A drone's camera, 19 mm wide and about 6 g, is held on each flank by one of these, 4,000 a year, and must tilt from level to 40° upward, be set by hand and stay put in vibration outdoors. Taking the tilt axis as datum, with x forward and z up, the camera has M2 threads 4 mm deep on the axis and 6 mm below it, and takes M2 × 5 screws with lock washers 5 mm across and 0.5 mm thick. Two plates face each other at z = ±15 mm, the lower 3 mm thick with slots 5.1 × 2.2 mm at x = -8 and 4.5, the upper 2 mm thick with one at x = 4.5; the slots run fore and aft, centred 1 mm outside the camera's flank.

The cheek fills the space between camera and slots, which makes it a flat part 2 mm thick. I rout it from phenolic laminate.

A 2.2 mm hole takes the pivot screw. The second screw runs in an arc slot of 6 mm radius and 40° length, whose ends are the stops. With the 0.5 mm washer and 2 mm of cheek, an M2 × 5 screw still has 2.5 mm of thread. Tightening both screws holds the angle by friction.

The body is 30 mm high and touches both plates. Two tabs below and one above, 3.6 mm wide, drop into the slots and stop 0.2 mm short of the plates' far faces. No other fastening is needed, because the plates trap the cheek. Small round reliefs beside each tab clear the corners that a cutter cannot make sharp, so the edges seat fully. The upper rear corner is cut away, where there is no tab to carry.

The model, in CadQuery:

```python
"""Camera cheek. Drawn flat about the tilt axis, x forward. The arc slot ends the camera's range"""

import math

import cadquery as cq

POST_H = 30
BOTTOM_T, TOP_T = 3, 2
M2_CLEAR = 2.2
CAMERA_TILT = 40
TILT_ARM = 6
CHEEK_T, CHEEK_FROM, CHEEK_TO, CHEEK_TOP_FROM = 2, -13, 9, -5
TAB_W = 3.6
TOP_TAB = 4.5
BOTTOM_TABS = (-8, 4.5)


def rounded(corners):
    """A plate through corners (x, y, radius), anticlockwise."""
    plate = cq.Workplane("XY").polyline([corner[:2] for corner in corners]).close().extrude(CHEEK_T)
    for x, y, radius in corners:
        if radius:
            plate = plate.edges(cq.selectors.NearestToPointSelector((x, y, CHEEK_T / 2))).fillet(radius)
    return plate


def swing(radius, angle):
    """The point at a radius and an angle in degrees about the tilt axis."""
    return radius * math.cos(math.radians(angle)), radius * math.sin(math.radians(angle))


edge, relief = POST_H / 2, 1.1
cheek = rounded([(CHEEK_FROM, -edge, 0.5), (CHEEK_TO + 1.5, -edge, 0.5), (CHEEK_TO, 0, 20), (CHEEK_TO + 1.5, edge, 0.5),
                 (CHEEK_TOP_FROM, edge, 2), (CHEEK_FROM, -4, 10)])

for x, way, length in [(x, -1, BOTTOM_T - 0.2) for x in BOTTOM_TABS] + [(TOP_TAB, 1, TOP_T - 0.2)]:
    at = cq.Workplane("XY", origin=(x, way * edge, 0))
    tab = at.rect(TAB_W, 2 * length).extrude(CHEEK_T).edges("|Z").fillet(0.5)
    reliefs = (
        cq.Workplane("XY", origin=(x, way * edge, 0))
        .rarray(TAB_W + 2 * relief, 1, 2, 1)
        .circle(relief)
        .extrude(CHEEK_T)
    )
    cheek = cheek.union(tab).cut(reliefs)

inner, outer = TILT_ARM - M2_CLEAR / 2, TILT_ARM + M2_CLEAR / 2
start, middle, end = -90, -90 + CAMERA_TILT / 2, -90 + CAMERA_TILT
slot = (
    cq.Workplane("XY")
    .moveTo(*swing(outer, start))
    .threePointArc(swing(outer, middle), swing(outer, end))
    .tangentArcPoint(swing(inner, end), relative=False)
    .threePointArc(swing(inner, middle), swing(inner, start))
    .tangentArcPoint(swing(outer, start), relative=False)
    .close()
    .extrude(CHEEK_T)
)
pivot = cq.Workplane("XY").circle(M2_CLEAR / 2).extrude(CHEEK_T)

result = cheek.cut(slot).cut(pivot)
```
